A rubber wiper at each end of a linear carriage needs a stiff back that holds it flat against the end cap. The rubber is cured onto this part in a mould. Positions are y from the centreline and z from the rail's base.

- End cap behind it: 32.8 wide, z 7.1 to 25.3, lower corners cut off by 3 mm.
- Rail channel round it: 34.5 wide, floor at z 6, corners R5. Only rubber may touch the rail.
- Two M2 screws at y ±14, z 18 clamp it to the cap.
- A grease fitting at y 9, z 21.5, up to 5.8 across its head, must seat on the cap itself.
- An 8 mm screw turns at z 15.5; the rubber lip closes in to 0.05 mm from it.
- Every 0.1 mm of thickness costs stroke.
- Greasy, with fine chips; 3,000 a year.

Flat and thin is what counts, so this is 0.5 mm DC01 sheet, laser-cut. At 3,000 a year with one simple outline, no stamping die is needed. Tumbling takes off the burr, and a bonding agent on the black phosphate coat holds the rubber.

The outline follows the cap, which keeps steel 0.85 mm from the channel's walls. The cut corners clear its radii.

Round the screw, a 10 mm hole leaves 1 mm between steel and thread. The lip can bend there, and the plate can't touch the screw.

The grease fitting gets a notch 6.6 mm wide, open at the top. A closed hole of that width would leave a strip of only 0.5 mm above it, which would bend in handling. The two 2.2 mm holes let the screw heads clamp on steel, so the rubber isn't squeezed out and the screws stay tight.

The model, in OpenSCAD:

```openscad
// Seal plate. Flat on z = 0; its x and y are the product's y and z.

$fn = 96;

CLEARANCE = [[2, 2.2], [2.5, 2.7], [3, 3.4], [4, 4.5]];
AXIS_Z = 15.5;
BODY_W = 33;
BODY_Z = 7;
BODY_CHAMFER = 3;
CAP_INSET = 0.1;
CAP_TOP = 25.3;
CAP_M = 2;
CAP_HOLES = [[14, 18], [-14, 18]];
PORT_Y = 9;
PORT_Z = 21.5;
PLATE_T = 0.5;
PLATE_BORE_D = 10;
NOTCH_W = 6.6;

// Outline of the carriage across the rail; its lower corners clear the channel's radii.
module block_section(inset, top) {
    half = BODY_W / 2 - inset;
    low = BODY_Z + inset;
    polygon([
        [-half, top],
        [-half, low + BODY_CHAMFER],
        [BODY_CHAMFER - half, low],
        [half - BODY_CHAMFER, low],
        [half, low + BODY_CHAMFER],
        [half, top]
    ]);
}

module port_notch() {
    hull()
        for (y = [PORT_Z, 2 * CAP_TOP - PORT_Z])
            translate([PORT_Y, y])
                circle(d = NOTCH_W);
}

module plate() {
    linear_extrude(PLATE_T)
        difference() {
            block_section(CAP_INSET, CAP_TOP);
            port_notch();
            translate([0, AXIS_Z])
                circle(d = PLATE_BORE_D);
            for (p = CAP_HOLES)
                translate(p)
                    circle(d = lookup(CAP_M, CLEARANCE));
        }
}

plate();
```
